A prosthetic knee's aluminium head swings between two aluminium cheeks, and a part on each side, 2,400 a year in all, must keep the two metals apart and take the wearer's sideways force of about 370 N without grease. Measured outwards from the floor of a recess in the head, 33 mm across and 0.5 deep, the cheek's flat pad of 33 mm lies at 1.8 mm; a 16 mm axle passes through the middle, and the head with both parts in place has to slide in between the cheeks from above. The recess's floor is open in the middle, 22.6 mm across, for the axle's bearing and seal; on the left side a groove from 23.9 to 29.1 mm across also cuts it, and the magnet in it lies 0.2 mm below the floor. Sweat and fine dust get in, and the knee swings at up to 350 degrees a second.

A plain ring does this, in acetal: it slides dry on aluminium and takes up little water. I turn it from bar, since the thickness is what matters and a lathe holds it easily.

At 1.75 mm it leaves 0.05 mm to the pad, so the head neither rattles nor binds. The outside is 33.1 mm, a light press in the 33 mm recess, so the ring stays with the head and always slides on the pad. The bore of 16.5 mm keeps it off the axle. That leaves about 600 mm² of face, but on the magnet's side only about 200 mm² of it has the recess's floor behind it. There 370 N presses with about 1.8 MPa, which is still little for acetal. A 0.4 mm chamfer round the outer face leads the head in between the cheeks at assembly.

The model, in CadQuery:

```python
"""Thrust washer."""

import cadquery as cq

PAD_D = 33
THRUST_T = 1.75
WASHER_BORE = 16.5
LEAD_IN = 0.4
TIGHT = 0.05  # put on the shaft: a press fit

washer = (
    cq.Workplane("XY")
    .circle(PAD_D / 2 + TIGHT)
    .extrude(THRUST_T)
    .faces(">Z")
    .edges()
    .chamfer(LEAD_IN)  # leads the head in between the cheeks
    .faces(">Z")
    .workplane()
    .hole(WASHER_BORE)
)

result = washer
```
